A hand press is driven by a lever with two side plates; this is the plate on the near side. Sizes are from the pivot's axis, with the lever level and x forward.
- Pivot pin 7.96 mm.
- A hardened roller, 12 mm across, waits with its centre 19 mm straight below the pivot. The plate must push it down 19.3 mm, slowly at the end, with 1.25 kN.
- The stroke ends about 7° below level, on a post whose front edge is at x = 50, 38.5 mm down.
- Raised by 141.5°, the lever frees the roller and leans on a 4 mm pin 23.8 mm behind and 8.7 mm above the pivot. The pivot pin then presses toward the plate's upper edge with 0.91 kN.
- A block 38 mm high joins the plates. Two M6 screws come through it at x = 69.5, 0.5 and 25.5 mm down, reaching 6 mm past its face.
- 1,500 a year.

A half circle and straight edges do the whole job. The circle has a 19 mm radius and is centred 13 mm below the pivot, so the lower edge lies 32 mm down. At 7.1° below level the roller's centre is (32 + 6) / cos 7.1° = 38.3 mm down, which is the 19.3 mm asked for. Near level the circle hardly rises, which gives the slow, strong finish.

The roller bears on 6 mm of plate at about 1.1 GPa. Mild steel would dent, so the plate is 450 HB wear steel. It is laser cut, and the cam is milled because a cut edge is too rough for the roller.

The upper edge is 6 mm above the pivot, where it meets the rest pin. That leaves 2 mm beside the 8 mm hole. Leaning back loads this side with 910 N / (2 × 2 × 6 mm²) = 38 MPa in shear, which the steel carries easily. The two screw holes are tapped M6 through the full 6 mm, so no nuts stand out.

The model, in FreeCAD:

```python
"""Near cheek."""

import FreeCAD as App
import Part
from FreeCAD import Vector

M6 = 6
PIVOT_BORE = 8
CAM_R, CAM_E = 19, 13
CHEEK_L = 76
CHEEK_T = 6
BRIDGE_T = 14
HANDLE_X = CHEEK_L + 0.5  # the block between the plates (the bridge) stands proud of their ends, so that the lever's handle seats on it alone
BRIDGE_X = HANDLE_X - BRIDGE_T / 2
BRIDGE_SCREWS = (-12.5, 12.5)


def cheek(side):
    """A cam cheek with its outer face up; side is -1 for the near one and 1 for the far one."""
    y = side * CAM_E
    top = Vector(0, y + CAM_R, 0)
    bottom = Vector(0, y - CAM_R, 0)
    sides = Part.makePolygon([
        top,
        Vector(CHEEK_L, y + CAM_R, 0),
        Vector(CHEEK_L, y - CAM_R, 0),
        bottom,
    ])
    cam = Part.Arc(bottom, Vector(-CAM_R, y, 0), top).toShape()
    plate = Part.Face(Part.Wire(sides.Edges + [cam])).extrude(Vector(0, 0, CHEEK_T))
    return plate.cut(Part.makeCylinder(PIVOT_BORE / 2, CHEEK_T))


def cheek_screws(side):
    return [(BRIDGE_X, side * CAM_E + y) for y in BRIDGE_SCREWS]


result = cheek(-1).cut(
    [Part.makeCylinder(M6 / 2, CHEEK_T, Vector(x, y, 0)) for x, y in cheek_screws(-1)]
)
Part.show(result)
```
